An air cylinder that works a gripper jaw swings about 7° on two trunnion pins, and one of these supports holds each pin. The pin is 20 mm across and 20 mm long, with its axis 64 mm above a flat crossbar 60 mm wide and 15 mm thick, which can be drilled from below. The cylinder pushes or pulls almost level, square to the pin and across the bar's width, with up to 2.5 kN shared by two supports, several times a minute in cement dust; we need 1,200 a year.

Each support takes 1.25 kN at 64 mm above the bar, so it has to stand up to 80 N m of tipping, forward and back in one plane.

That sets the shape: a block 60 mm wide at the foot, the full width of the bar, narrowing to 40 mm with rounded shoulders at the top. It is 20 mm thick, to carry the whole length of the pin. At the foot the bending stress is 80 N m / 12,000 mm³ = 7 MPa, so 6061-T6 is ample and saves weight on the arm.

Two M8 threads, 32 mm apart and 18 mm deep, take screws from under the bar. Tipping pulls the far one with about 1.6 kN, well inside its preload.

A steel pin rocking in bare aluminium would wear it oval. The bore is therefore reamed to 23 mm for a pressed bronze bush with a 1.5 mm wall. The block is milled and anodised, with the bore masked to keep its size.

The model, in FreeCAD:

```python
"""Trunnion lug. The origin is on the pin's axis, halfway through the thickness; z runs along the pin, y points up, and the crossbar's top is at y = -64."""

import FreeCAD as App
import Part
from FreeCAD import Vector

LEAD_IN = 0.6
PITCH = {3: 0.5, 4: 0.7, 5: 0.8, 6: 1, 8: 1.25, 10: 1.5, 12: 1.75, 16: 2, 24: 3}
SPACER_T = 25
PLATE_T = 15
RAIL = 60
RAIL_TOP = -SPACER_T - PLATE_T
RAIL_LOW = RAIL_TOP - RAIL
TRUNNION_Z = -36
TRUNNION_D = 20
LUG_T = 20

LUG_SPAN = 32
LUG_H = TRUNNION_Z - RAIL_LOW
LUG_OUTLINE = [(-RAIL / 2, -LUG_H), (RAIL / 2, -LUG_H), (20, 22), (-20, 22)]

points = [Vector(x, y, -LUG_T / 2) for x, y in LUG_OUTLINE]
lug = Part.Face(Part.makePolygon(points + points[:1])).extrude(Vector(0, 0, LUG_T))

# Round the corners: 1 at the foot, 20 at the top
foot = [e for e in lug.Edges if abs(e.CenterOfMass.z) < 1e-3 and e.CenterOfMass.y < 0]
lug = lug.makeFillet(1, foot)
top = [e for e in lug.Edges if abs(e.CenterOfMass.z) < 1e-3 and e.CenterOfMass.y > 0]
lug = lug.makeFillet(20, top)

# Reamed bore for the pin, with a lead-in on the +z face
r = (TRUNNION_D + 3) / 2
cuts = [
    Part.makeCylinder(r, LUG_T, Vector(0, 0, -LUG_T / 2)),
    Part.makeCone(r, r + LEAD_IN, LEAD_IN, Vector(0, 0, LUG_T / 2 - LEAD_IN)),
]

# Blind M8 threads in the foot, on their core drillings
d, depth = 8, 18
core = round(d - PITCH[d], 1)
drilled = depth + 2 * PITCH[d]
up = Vector(0, 1, 0)
for x in (-LUG_SPAN / 2, LUG_SPAN / 2):
    cuts += [
        Part.makeCylinder(d / 2, depth, Vector(x, -LUG_H, 0), up),
        Part.makeCylinder(core / 2, drilled, Vector(x, -LUG_H, 0), up),
        Part.makeCone(core / 2, 0, 0.18 * core, Vector(x, -LUG_H + drilled, 0), up),
    ]

for tool in cuts:
    lug = lug.cut(tool)

result = lug.removeSplitter()
Part.show(result)
```
